A nozzle hangs on two vertical rods and is set to tube height by hand. This part guides the rods at the end of a fixed arm. The nozzle's axis is the origin, x points to the user, z = 0 is the part's lower end.

- Arm: vertical bore 28 mm, seat at z 17, recess 36 mm above it. An M3 screw from the front right fixes the part at z 7.
- Rods: 4 mm, at (−5.5, −9.5) and (−5.5, 9.5), travel 55 mm. They must slide without rocking.
- The first rod has ring grooves every 2.5 mm for a ball plunger M4 × 9. The second is clamped by a thumb screw M3 × 28 with a 16 mm head. Both must be reached from between 0° and −90°.
- A 1.6 mm capillary runs down at (−2, −1.5) to a fitting 9 mm wide, which rises to z 5 at the top of the travel.
- Hand forces only. Per year: 1,000.

Two parallel rods in one piece decide the shape: a solid round block, turned from 6061, then drilled and reamed in a jig so that both holes keep their distance. It is painted black, with the fits masked.

A 27.96 mm spigot fills the arm's bore, and a 35 mm head rests on the seat. The block is 33 mm high, so each rod is guided over eight times its diameter, with 0.05 mm of play.

The clamped rod lies on the far side from where its screw must enter. The screw therefore crosses the block at −50°, at z 27.5. The first 11 mm from the rod's axis are threaded and the rest is a 4 mm clearance hole, which suits the 28 mm screw and brings its head just outside the block. The plunger's thread runs at −10°, at z 20.5, so that 3 mm of metal stays between the two holes.

A 2.5 mm hole passes the capillary. Below it, a recess 10 mm wide and 18 mm deep takes the fitting when the head is right up.

The part in FreeCAD (millimetres):

```python
"""Head block."""

import math
import FreeCAD as App
import Part
from FreeCAD import Vector


def polar(radius, angle, about=(0, 0)):
    return about[0] + radius * math.cos(math.radians(angle)), about[1] + radius * math.sin(math.radians(angle))


LEAD_IN = 0.4
SHELF_Z = 392
BLOCK_D, BLOCK_TOP_Z, BLOCK_SPIGOT_D, BLOCK_Z = 35, 407, 28, 374
RODS = [(-5.5, -9.5), (-5.5, 9.5)]
ROD_D = 4
BLOCK_ROOM = (10, 18)
LOCK_THREAD_L = 11
PLUNGER_Z = 394.5
PLUNGER_ANGLE = -10
BALL_PLUNGER_D = 4  # thread, M
LOCK_Z = 401.5
LOCK_ANGLE = -50
CAPILLARY_HOLE = (-2, -1.5, 2.5)


def rod(start, along, d, length):
    return Part.makeCylinder(d / 2, length, Vector(*start), Vector(*along))


def bore(at, d, z0, z1):
    return rod((*at, z0), (0, 0, z1 - z0), d, abs(z1 - z0))


def revolved(profile, base=0):
    """The solid that a profile of (diameter, z) sweeps about Z; base becomes z = 0."""
    points = [Vector(d / 2, 0, z - base) for d, z in profile]
    section = Part.Face(Part.makePolygon(points + points[:1]))
    return section.revolve(Vector(0, 0, 0), Vector(0, 0, 1), 360)


LOCK_WAY, PLUNGER_WAY = (*polar(1, LOCK_ANGLE), 0), (*polar(1, PLUNGER_ANGLE), 0)

spigot, seat, lock, (room, deep) = BLOCK_SPIGOT_D - 0.04, SHELF_Z - 1, LOCK_Z - BLOCK_Z, BLOCK_ROOM
block = revolved([(room, BLOCK_Z), (spigot - 0.8, BLOCK_Z), (spigot, BLOCK_Z + LEAD_IN), (spigot, seat), (BLOCK_D, seat),
                  (BLOCK_D, BLOCK_TOP_Z - 0.8), (BLOCK_D - 1.6, BLOCK_TOP_Z), (0, BLOCK_TOP_Z),
                  (0, BLOCK_Z + deep), (room, BLOCK_Z + deep)], BLOCK_Z)
block = block.cut([bore(at, ROD_D + 0.05, 0, 40) for at in RODS] + [bore(CAPILLARY_HOLE[:2], CAPILLARY_HOLE[2], 0, 40)])
block = block.cut([rod((*RODS[1], lock), LOCK_WAY, 3, 12),
                   rod((*polar(LOCK_THREAD_L, LOCK_ANGLE, RODS[1]), lock), LOCK_WAY, 4, 20)])
block = block.cut(rod((*RODS[0], PLUNGER_Z - BLOCK_Z), PLUNGER_WAY, BALL_PLUNGER_D, 22))

result = block.removeSplitter()
Part.show(result)
```
